A welding gun's aluminium arm lies in a fork and is bolted down from above. This part spreads the bolts' pull over the arm. Measure from the arm's top face, at the fork's middle; x runs along the arm.

Requirements:
- The arm is 60 mm wide and starts at x −45. The fork is 122 mm long, and its top lies 22 mm below the arm's top face.
- Four M12 bolts stand at x −10 and 46, y ±13, and screw into the fork under the arm.
- The weld force tries to lift the arm, with up to 8.4 kN in each front bolt.
- Behind the arm's end runs a copper link, 56 mm wide. At x −61 it lies 1.9 mm below the top face, and further back it rises above that. It must not be touched.
- Hoses and their saddle begin at y ±38.
- No bolt head may stand out to catch a hose.
- Wet surroundings; 300 a year.

The bolts pass through the arm, so the cap is squeezed rather than bent, and aluminium is enough. It is milled from a block as a shallow channel, 122 mm long and 72 mm wide, which stays inside the hoses.

The channel is 60.2 mm wide. Its 20 mm skirts centre the cap on the arm and end 2 mm above the fork, so the bolts clamp the arm and not the fork. The link has about 2 mm on each side between the skirts.

Above the arm the cap is 27 mm thick. Seats 20 mm across and 13 mm deep sink the 12 mm heads and leave 14 mm of metal below. The bolts must be tightened well past 8.4 kN, or the arm lifts, and this preload sets the pressure under the heads. The ring under a head, 18 mm outside and 13.5 mm inside, has 111 mm². Tighten the bolts to 48 N m: with a torque factor of 0.2 that gives 20 kN and 180 MPa. Even with the whole 8.4 kN on top it is 255 MPa, below the 275 MPa or so at which 6061-T6 yields. The usual full torque of an 8.8 bolt gives about 40 kN, or 360 MPa, and would sink the heads into the cap. Tumbling takes off the edges that hoses could rub on, and 6061 withstands the wet.

CAD program (CadQuery, mm):

```python
"""Root cap."""

import cadquery as cq

SIDES = (-1, 1)  # near, far


def grid(a, b, x=0, y=0):
    """The four corners at +-a, +-b about (x, y)."""
    return [(x + i * a, y + j * b) for i in SIDES for j in SIDES]


CLEAR = {3: 3.4, 4: 4.5, 5: 5.5, 6: 6.6, 8: 9, 10: 11, 12: 13.5}
SEAT = {4: 8, 5: 10, 6: 11, 8: 14, 12: 20}  # counterbores
ROOT_W = 122
CAP_Y, CAP_TOP, CAP_SKIRT = 36, 249, 20
ROOT_BOLTS = grid(28, 13, 18, 0)
ARM_Y = 30
ARM_TOP = 222

ROOT_SLOT = ARM_Y + 0.1
ROOT_CAP_T, ROOT_BOLT_SEAT = CAP_TOP - ARM_TOP, 13

slot = cq.Workplane("XY", origin=(0, 0, -CAP_SKIRT)).box(
    ROOT_W, 2 * ROOT_SLOT, CAP_SKIRT, centered=(True, True, False)
)

result = (
    cq.Workplane("XY", origin=(0, 0, -CAP_SKIRT))
    .box(ROOT_W, 2 * CAP_Y, CAP_SKIRT + ROOT_CAP_T, centered=(True, True, False))
    .cut(slot)
    .faces(">Z")
    .workplane(origin=(0, 0, ROOT_CAP_T))
    .pushPoints(ROOT_BOLTS)
    .cboreHole(CLEAR[12], SEAT[12], ROOT_BOLT_SEAT)
)
```
